Both cheeks of a robot's wrist fork need a cover, one over a belt drive and one over a loop of wires that bring 220 V to a motor, and a single part should serve for both. Each cheek face is an oblong with a 58.8 mm radius in front and a 54.8 mm radius behind, centres 141 mm apart. From the front centre, M3 threads lie at 0, 70.5 and 141 mm back, at ±54.5, ±52.5 and ±50.5 mm across, and one more at 191.5 mm on the middle line. In the cheek under the wires a 4 mm hole for a setting pin, 54 mm ahead of the front centre, runs through to the open gap between the cheeks. The contents rise to 18 mm above the face at the front centre and 17 mm at the rear one. A foam gasket round the edge goes from 1.5 to 1 mm. Splashes are expected (IP54). Fit two per robot: 2,000 a year.

The cheeks and their threads are symmetrical about the middle line, so a cover that is symmetrical too fits either side, and one mould serves 2,000 a year. It is black ABS, 2.5 mm thick, 2.1 mm round the screw notches, 1.9 mm in a shallow panel on its face and 1.5 mm at the foot of a ring inside its nose. With 220 V wires and their plugs under it, the ABS must be a flame-retardant grade, V0 at 1.5 mm.

The shell is 22 mm high. On the squeezed gasket that leaves 20.5 mm inside, 2.5 mm over the highest content. The outline follows the cheek's edge to within a quarter of a millimetre, the sides have 3° of draft, and the outer edge is rounded by 9 mm so that it slides off cartons.

Each screw sits in a 7 mm notch that opens outward and brings the head down to the rim. A 5.4 mm foot under it stands 1 mm proud and stops on metal, so the foam is squeezed by a third and no more. The given threads leave about 170 mm round the front end without a screw; a spray test has to show that the rim stays tight there.

The rim alone wouldn't seal the hole for the setting pin: it presses the foam only from 56.5 mm ahead of the front centre, and the hole ends at 56 mm, under loose foam. So a ring, 9 mm outside and 6 mm inside, comes down from the roof round the hole, level with the rim. It squeezes the foam from 3 to 4.5 mm off the hole's middle, 1 mm clear of its edge; the foam and the metal under it reach that far. Its round side offers the wires no edge, and over the belt it does no harm. With its draft it is 2.5 mm thick at the roof, and may leave a faint sink mark on the nose. No screw is near it, so the spray test must take in the ring too.

The model, in FreeCAD:

```python
"""Wrist cover. x points forward from the cheek's front centre; z = 0 is the cover's rim, 1 mm above the cheek's face."""

import math
import FreeCAD as App
import Part
from FreeCAD import Vector

DRAFT, COVER_WALL = 1.5, 2.5
CLEAR = {3: 3.4, 4: 4.5, 5: 5.5, 6: 6.6, 8: 9, 10: 11, 12: 13.5, 16: 18}
GASKET_T = 1

FORK_R = 60
FORK_REAR_R = 56
FORK_SPAN = 141
WRIST_SCREW_EDGE = 5.5
WRIST_COVER_POINTS = [*((-FORK_SPAN * k, side * (FORK_R - WRIST_SCREW_EDGE - (FORK_R - FORK_REAR_R) * k)) for k in (0, 0.5, 1) for side in (-1, 1)),
                      (WRIST_SCREW_EDGE - FORK_SPAN - FORK_REAR_R, 0)]
WRIST_COVER_H, WRIST_COVER_EDGE, WRIST_COVER_PANEL, COVER_FOOT_D = 22, 9, (160, 32), 5.4
PIN_HOLE_X, PIN_SEAL = 54, (9, 6)  # the setting pin's hole in the cheek, and the ring round it: outside, inside


def rounded(size, radius, at=(0, 0)):
    """The corner circles (x, y, radius) of a rounded rectangle, counterclockwise."""
    return [(at[0] + a * (size[0] / 2 - radius), at[1] + b * (size[1] / 2 - radius), radius)
            for a, b in ((1, 1), (-1, 1), (-1, -1), (1, -1))]


def raised(circles, height, taper=0, edge=0):
    """The outline round some circles drawn up from z = 0, with draft, and its far edge rounded."""
    shrink = abs(height) * math.tan(math.radians(taper))

    def point(circle, angle, far):
        x, y, r = circle
        r -= shrink * far
        a = math.radians(angle)
        return Vector(x + r * math.cos(a), y + r * math.sin(a), height * far)

    # direction in which each straight side faces, from one circle to the next
    following = circles[1:] + circles[:1]
    normals = []
    for (x1, y1, r1), (x2, y2, r2) in zip(circles, following):
        along = math.atan2(y2 - y1, x2 - x1)
        normals.append(math.degrees(along - math.acos((r1 - r2) / math.hypot(x2 - x1, y2 - y1))))

    faces, rims = [], ([], [])
    for i, (circle, after) in enumerate(zip(circles, following)):
        start, end = normals[i - 1], normals[i]
        sweep = (end - start) % 360
        corner = Part.makeLine(point(circle, start, 0), point(circle, start, 1))
        faces.append(corner.revolve(Vector(circle[0], circle[1], 0), Vector(0, 0, 1), sweep))
        a, b = point(circle, end, 0), point(after, end, 0)
        c, d = point(after, end, 1), point(circle, end, 1)
        faces.append(Part.Face(Part.makePolygon([a, b, c, d, a])))
        for far, (p, q) in enumerate(((a, b), (d, c))):
            arc = Part.Arc(point(circle, start, far), point(circle, start + sweep / 2, far), p)
            rims[far].extend([arc.toShape(), Part.makeLine(p, q)])
    faces += [Part.Face(Part.Wire(rim)) for rim in rims]

    shell = Part.makeShell(faces)
    shell.sewShape()
    body = Part.makeSolid(shell)
    if edge:
        body = body.makeFillet(edge, [e for e in body.Edges if abs(e.CenterOfMass.z - height) < 0.01])
    return body


def screw_notches(points, width, wall):
    """Recesses that open to a cover's sides or rear end and bring each screw head down to its rim."""
    notches = []
    for x, y in points:
        slot = rounded((40 + 2 * wall, width + 2 * wall), width / 2 + wall - 0.2, (20 - width / 2, 0))
        notch = raised(slot, 45, -DRAFT)
        notch.Placement = App.Placement(Vector(x, y, -1 if wall else COVER_WALL),
                                        App.Rotation(Vector(0, 0, 1), math.copysign(90, y) if y else 180))
        notches.append(notch)
    return notches


def fork_outline(inset=0):
    """The oblong of cheeks and covers."""
    return [(0, 0, FORK_R - inset), (-FORK_SPAN, 0, FORK_REAR_R - inset)]


def wrist_cover_form(wall=0):
    """The outside of a wrist cover, or with a wall the room in it."""
    form = raised(fork_outline(1 + wall), WRIST_COVER_H - wall, 3, WRIST_COVER_EDGE - wall)
    form = form.cut(screw_notches(WRIST_COVER_POINTS, 7, 0.8 * wall))
    if wall:  # leaves a ring standing, which presses the foam round the setting pin's hole
        (outside, inside), lean = PIN_SEAL, WRIST_COVER_H * math.tan(math.radians(DRAFT))
        at = Vector(PIN_HOLE_X, 0, 0)
        ring = Part.makeCone(outside / 2, outside / 2 + lean, WRIST_COVER_H, at)
        ring = ring.cut(Part.makeCone(inside / 2, inside / 2 - lean, WRIST_COVER_H, at))
        form = form.cut(ring)
    else:
        panel = raised(rounded(WRIST_COVER_PANEL, 3, (-FORK_SPAN / 2, 0)), -0.6, 10)
        panel.translate(Vector(0, 0, WRIST_COVER_H))
        form = form.cut(panel)
        foot_r = COVER_FOOT_D / 2
        feet = [Part.makeCone(foot_r, foot_r - GASKET_T * math.tan(math.radians(DRAFT)), GASKET_T, Vector(x, y, 0), Vector(0, 0, -1))
                for x, y in WRIST_COVER_POINTS]  # feet that set the gasket's squeeze
        form = form.fuse(feet).removeSplitter()
    return form


cover = wrist_cover_form()
cover = cover.cut(wrist_cover_form(COVER_WALL).Solids)  # the room, and the pocket in the ring
cover = cover.cut([Part.makeCylinder(CLEAR[3] / 2, COVER_WALL + GASKET_T, Vector(x, y, -GASKET_T)) for x, y in WRIST_COVER_POINTS])

result = cover
Part.show(result)
```
